Ten AA cells ride upside down in two open trays under a robot's platform. This part stops them falling out, and children change the cells by hand, so no small screws should come loose. Dimensions are from the platform's underside and centre line.

- Trays: one each side, from 14 to 90 mm off the centre line and 15 mm deep. Cells stand 16.3 mm down.
- Soft pads lie between cells and part, and should be squeezed to about 3 mm.
- Threads in the platform: M3, 103 mm each side. They take thumb screws with a 6 mm collar and a 12 mm head.
- The platform ends 120 mm each side. Toward the castors there is 20 mm free to move the part.
- Cells: 23 g each.
- Ten robots a year, one part in each.

One strip across both trays holds all ten cells with two screws. It is a hat section in 2 mm aluminium, 25 mm wide, laser-cut and bent four times: feet first, then legs.

Inside it measures 182 mm, which clears the trays by 1 mm at each side. Its depth of 19.5 mm leaves 3.2 mm under the cells for the squeezed pads. The feet end 111 mm from the centre line, inside the platform's edge, and leave 4 mm between each screw's head and the leg.

The screw holes are 3.4 mm slots, both open to the same edge. With the screws slack, the strap slides 19 mm toward the castors, past the screws' heads, and drops free, while the screws stay in the platform. The collars are wider than the slots, so they clamp the feet on both sides. The feet's corners are rounded to 3 mm for the hands that work there.

The part in FreeCAD (millimetres):

```python
"""Battery strap. A hat section that keeps the cells in their inverted holders. Its feet lie under z = 0."""

import math

import FreeCAD as App
import Part
from FreeCAD import Vector

CLEAR = {2: 2.4, 3: 3.4, 4: 4.5}
SHEET, BEND_R, SHEET_CORNER = 2, 2, 3
STRAP_W, STRAP_SPAN, STRAP_DEPTH, STRAP_L, STRAP_SCREWS = 25, 182, 19.5, 222, 206  # its slots are open: it slides off once the thumb screws are slack
SIDES = (-1, 1)  # left, right
STRAP_HOLES = [(0, side * STRAP_SCREWS / 2) for side in SIDES]

inner, outer, end, low = STRAP_SPAN / 2, STRAP_SPAN / 2 + SHEET, STRAP_L / 2, -STRAP_DEPTH - SHEET

# Right half of the section as (y, z, corner radius), then its mirror image
half = [
    (outer, low, BEND_R + SHEET),
    (outer, -SHEET, BEND_R),
    (end, -SHEET, 0),
    (end, 0, 0),
    (inner, 0, BEND_R + SHEET),
    (inner, -STRAP_DEPTH, BEND_R),
]
corners = half + [(-y, z, r) for y, z, r in reversed(half)]
points = [Vector(-STRAP_W / 2, y, z) for y, z, r in corners]

# Each square corner becomes a start, middle and end point of its arc
bends = []
for i, p in enumerate(points):
    r = corners[i][2]
    back = (points[i - 1] - p).normalize()
    ahead = (points(i + 1) if callable(points) else points[(i + 1) % len(points)]) - p
    ahead.normalize()
    middle = p + (back + ahead) * (r * (1 - math.sqrt(0.5)))
    bends.append((p + back * r, middle, p + ahead * r, r))

edges = []
for i, (start, middle, stop, r) in enumerate(bends):
    edges.append(Part.LineSegment(bends[i - 1][2], start).toShape())
    if r > 0:
        edges.append(Part.Arc(start, middle, stop).toShape())
section = Part.Face(Part.Wire(edges))
strap = section.extrude(Vector(STRAP_W, 0, 0))

ends = [
    e for e in strap.Edges
    if abs(abs(e.CenterOfMass.y) - end) < 1e-6 and abs(e.Length - SHEET) < 1e-6
]
strap = strap.makeFillet(SHEET_CORNER, ends)

r = CLEAR[3] / 2
for x, y in STRAP_HOLES:
    arc = Part.Arc(Vector(x, y - r, 0), Vector(x + r, y, 0), Vector(x, y + r, 0)).toShape()
    sides = Part.makePolygon([
        Vector(x, y + r, 0),
        Vector(x - STRAP_W, y + r, 0),
        Vector(x - STRAP_W, y - r, 0),
        Vector(x, y - r, 0),
    ])
    slot = Part.Face(Part.Wire([arc] + sides.Edges))
    strap = strap.cut(slot.extrude(Vector(0, 0, -SHEET)))

result = strap
Part.show(result)
```
